- Holds a revolving lathe point in a tailstock quill; gripped by hand when fitted. 5,000 a year.
- Heights run from the shank's end.
- Quill: Morse 2, Ø17.780 at 64 (its face), 0.04995 per mm. A flat ejector screw, at least 10 mm across, pushes on the end.
- Rear needle bearing Ø13 x 12, at 46 to 58, entering from the front. The shaft's tail ends at 44.5; its stem is Ø12.7 from 59.5 to 74.5.
- Thrust bearing Ø30 x 9 stands at 74 and must centre itself.
- Cap: Ø38 shoulder at 101, pilot Ø34.996 at 95.5 to 100, thread M34 x 1 at 87 to 93.5.
- An M6 x 6 set screw closes the rear, clear of the ejector.
- Loads: 3,060 N rearward at 74; sideways 2,770 N at 98.5 and 1,270 N opposite at 52.
- Coolant and chips. At most Ø45.

The neck just ahead of the quill decides this part. It must be thinner than the taper so that a grinding wheel can run out, yet hollow enough to pass a Ø13 bearing. I make it Ø17.5 with a Ø13.5 bore. Bending there is 2,770 × 34.2 / 340 = 279 MPa, so I choose 42CrMo4, hardened to 45 to 50 HRC, with an R4.5 blend into the head.

It is turned from bar in two chuckings, then hardened, blackened and ground on its fits. The needle seat is Ø12.985 for a press fit, with a 1 mm lead-in, and leaves 1.95 mm of shank wall. The chamber is Ø30.5, which gives the thrust bearing 0.25 mm a side to centre itself. A Ø35 register and a flat face locate the cap; the thread only clamps.

The M6 thread is 10 mm deep, so the screw can sit below the end. The ejector then meets solid steel outside a Ø7 centre. Five shallow grooves give grip on the Ø39.5 head.

The part in FreeCAD (millimetres):

```python
"""Body."""

import FreeCAD as App
import Part
from FreeCAD import Vector
import math

GAUGE_D, GAUGE_Z, TAPER = 17.78, 64, 0.04995
SHANK_L = 69
END_D, END_L, END_CHAMFER = 14, 5, 0.8  # the relieved end, which takes the tailstock's ejector
COVE_Z, END_COVE = 4.2, 1
NECK_D, NECK_R = 17.5, 4.5
SMALL_D = GAUGE_D - TAPER * (GAUGE_Z - END_L)
HEAD_D, HEAD_L, HEAD_CHAMFER = 39.5, 32, 0.5
BEVEL_L, BEVEL_ANGLE, BEVEL_R = 3, 30, 2.5
GROOVES, GROOVE_PITCH, GROOVE_R, GROOVE_DEPTH, GROOVE_Z = 5, 3.2, 1.25, 0.35, 86.3
FRONT_Z = SHANK_L + HEAD_L
BEVEL_D = HEAD_D - 2 * BEVEL_L * math.tan(math.radians(BEVEL_ANGLE))
NEEDLE_D = 13
NEEDLE_W = 12
CUP_SEAT_D = NEEDLE_D - 0.015  # N6: the needle cup is pressed into the shank
REGISTER_D = 35  # H6: it centres the cap and takes the front bearing's load
BACK_WALL = 5
FLOOR_Z = SHANK_L + BACK_WALL
LEAD, EDGE = 0.5, 0.3
CAP_THREAD = 34
CHAMBER_D, RELIEF_Z, THREAD_Z = 30.5, 84.5, 94
RELIEF_W, RELIEF_DEPTH, RUNOUT_W = 2, 0.2, 1
BORE_D, NEEDLE_Z, SEAT_LEAD = 13.5, 46, 1  # the needle cup goes in from the front, over a 15 degree lead-in, to a shoulder
TAIL_ROOM_D, TAIL_ROOM_L = 10, 3
PLUG_THREAD, PLUG_PITCH, PLUG_TAP_L, END_CENTRE_D = 6, 1, 10, 7
SEAT_Z = NEEDLE_Z + NEEDLE_W + LEAD
BORE_Z = SEAT_Z + SEAT_LEAD
PLUG_CORE = PLUG_THREAD - PLUG_PITCH
CENTRE_ANGLE = 60
DRILL_POINT = 118


def at(d, z):
    """The point of a half section at diameter d and height z."""
    return Vector(d / 2, 0, z)


def revolved(wire):
    """The solid of a closed half section, turned about the z axis."""
    return Part.Face(wire).revolve(Vector(0, 0, 0), Vector(0, 0, 1), 360)


def drilled(d, depth, point=DRILL_POINT):
    """A blind hole with the drill's point, from the origin along +z."""
    tip = depth + d / 2 / math.tan(math.radians(point / 2))
    return revolved(Part.makePolygon([at(0, 0), at(d, 0), at(d, depth), at(0, tip), at(0, 0)]))


def centre_hole(d):
    return Part.makeCone(d / 2, 0, d / 2 / math.tan(math.radians(CENTRE_ANGLE / 2)))


# Relieved end, taper, neck and head
cove_start, cove_end = at(END_D, COVE_Z), at(SMALL_D, END_L)
chord = cove_end - cove_start
sagitta = END_COVE - math.sqrt(END_COVE**2 - (chord.Length / 2)**2)
cove_mid = (cove_start + cove_end) * 0.5 + Vector(-chord.z, 0, chord.x) * (sagitta / chord.Length)

neck_start = at(NECK_D, SHANK_L - NECK_R)
neck_end = at(NECK_D + 2 * NECK_R, SHANK_L)
neck_mid = Vector(neck_end.x - NECK_R * math.sqrt(0.5), 0, neck_start.z + NECK_R * math.sqrt(0.5))

bevel_turn = math.radians(90 - BEVEL_ANGLE)
bevel_t = BEVEL_R * math.tan(bevel_turn / 2)
bevel_start = at(BEVEL_D - 2 * bevel_t, SHANK_L)
bevel_mid = bevel_start + Vector(math.sin(bevel_turn / 2), 0, 1 - math.cos(bevel_turn / 2)) * BEVEL_R
bevel_end = bevel_start + Vector(math.sin(bevel_turn), 0, 1 - math.cos(bevel_turn)) * BEVEL_R

edges = [Part.Arc(cove_start, cove_mid, cove_end).toShape()]
edges += Part.makePolygon([cove_end, at(GAUGE_D, GAUGE_Z), at(NECK_D, GAUGE_Z + EDGE), neck_start]).Edges
edges += [
    Part.Arc(neck_start, neck_mid, neck_end).toShape(),
    Part.LineSegment(neck_end, bevel_start).toShape(),
    Part.Arc(bevel_start, bevel_mid, bevel_end).toShape(),
]
edges += Part.makePolygon([
    bevel_end,
    at(HEAD_D, SHANK_L + BEVEL_L),
    at(HEAD_D, FRONT_Z - HEAD_CHAMFER),
    at(HEAD_D - 2 * HEAD_CHAMFER, FRONT_Z),
    at(0, FRONT_Z),
    at(0, 0),
    at(END_D - 2 * END_CHAMFER, 0),
    at(END_D, END_CHAMFER),
    cove_start,
]).Edges
body = revolved(Part.Wire(edges))

# Grip grooves
for i in range(GROOVES):
    z = GROOVE_Z + (i - (GROOVES - 1) / 2) * GROOVE_PITCH
    body = body.cut(Part.makeTorus(HEAD_D / 2 - GROOVE_DEPTH + GROOVE_R, GROOVE_R, Vector(0, 0, z)))

# Plug thread, needle seat, chamber, cap thread and register
bore = revolved(Part.makePolygon([
    at(0, 0),
    at(PLUG_THREAD, 0),
    at(PLUG_THREAD, PLUG_TAP_L),
    at(PLUG_CORE, PLUG_TAP_L),
    at(PLUG_CORE, NEEDLE_Z),
    at(CUP_SEAT_D, NEEDLE_Z),
    at(CUP_SEAT_D, SEAT_Z),
    at(BORE_D, BORE_Z),
    at(BORE_D, FLOOR_Z),
    at(CHAMBER_D, FLOOR_Z),
    at(CHAMBER_D, RELIEF_Z),
    at(CAP_THREAD + 2 * RELIEF_DEPTH, RELIEF_Z),
    at(CAP_THREAD + 2 * RELIEF_DEPTH, RELIEF_Z + RELIEF_W),
    at(CAP_THREAD, RELIEF_Z + RELIEF_W),
    at(CAP_THREAD, THREAD_Z),
    at(REGISTER_D + 2 * RELIEF_DEPTH, THREAD_Z),
    at(REGISTER_D + 2 * RELIEF_DEPTH, THREAD_Z + RUNOUT_W),
    at(REGISTER_D, THREAD_Z + RUNOUT_W),
    at(REGISTER_D, FRONT_Z - EDGE),
    at(REGISTER_D + 2 * EDGE, FRONT_Z),
    at(0, FRONT_Z),
    at(0, 0),
]))
body = body.cut(bore)

tail_room = drilled(TAIL_ROOM_D, TAIL_ROOM_L)
tail_room = tail_room.rotated(Vector(0, 0, 0), Vector(1, 0, 0), 180).translated(Vector(0, 0, NEEDLE_Z))
body = body.cut(tail_room)
body = body.cut(centre_hole(END_CENTRE_D))

result = body.removeSplitter()
Part.show(result)
```
